We have a link of two parallel bars that runs under a grab's cylinder. It needs one piece to join the bars and to shield the rod from rubble coming up from below.

The bars are 50 mm high and their inner faces are 172 mm apart. Take the link's lower pin axis as datum and measure up along the link. The new piece's middle plane lies 16 mm below the line between the pins.

Round the lower pin sit four levers with ends of 36 mm radius: each bar runs midway between an inner and an outer one. Collars stand on the inner levers' inner faces, with 64 mm free between them. A guard plate on the same levers passes 29 mm below the pin axis and ends 15 mm past it, toward the new piece. With the grab shut, the link slopes 12 degrees toward the guard's plane; as the grab opens, the guard swings away by some 70 degrees. The gap between that guard and this piece should be as small as it safely can. 150 a year.

Joining and shielding are both jobs for one flat plate. It is 8 mm S355, laser cut and welded between the bars.

The main part is the full 172 mm wide and reaches from 58 to 130 mm up the link. Starting at 58 keeps it 22 mm clear of the levers' 36 mm ends.

That would leave a hole next to the pin, so a tongue runs on toward it. The tongue is 56 mm wide and passes between the collars with 4 mm on each side. It stops 20 mm from the pin axis. Its underside lies 20 mm below the link's line. With the grab shut, its end passes the guard's edge with about 5 mm to spare, and that is the closest they come. The tongue's corners are rounded to 8 mm.

The part in FreeCAD (millimetres):

```python
"""Link tie. x runs up the link from its lower eye; z = 0 is the plate's middle plane, 16 below the line between the pins."""

import FreeCAD as App
import Part
from FreeCAD import Vector

HEAVY_PLATE = 15
LIGHT_PLATE = 8
LEVER_INSIDE, LEVER_OUTSIDE = 56, 131  # y of the inner levers' inner faces and of the outer levers' outer faces
TIE_FROM = 58
TIE_TO = 130
TIE_TONGUE_FROM = 20
TIE_TONGUE_W = 56
PLATE_CORNER = 8
INNER_LEVER_Y, OUTER_LEVER_Y = LEVER_INSIDE + HEAVY_PLATE / 2, LEVER_OUTSIDE - HEAVY_PLATE / 2
LINK_Y = (OUTER_LEVER_Y + INNER_LEVER_Y) / 2

tie_w = 2 * LINK_Y - HEAVY_PLATE
plate = Part.makeBox(TIE_TO - TIE_FROM, tie_w, LIGHT_PLATE, Vector(TIE_FROM, -tie_w / 2, -LIGHT_PLATE / 2))

tongue = Part.makeBox(TIE_FROM - TIE_TONGUE_FROM, TIE_TONGUE_W, LIGHT_PLATE,
                      Vector(TIE_TONGUE_FROM, -TIE_TONGUE_W / 2, -LIGHT_PLATE / 2))
# the upright edges at the tongue's free end
corners = [e for e in tongue.Edges
           if abs(e.CenterOfMass.x - TIE_TONGUE_FROM) < 1e-6 and abs(e.CenterOfMass.z) < 1e-6]
tongue = tongue.makeFillet(PLATE_CORNER, corners)

tie = plate.fuse(tongue).removeSplitter()

result = tie
Part.show(result)
```
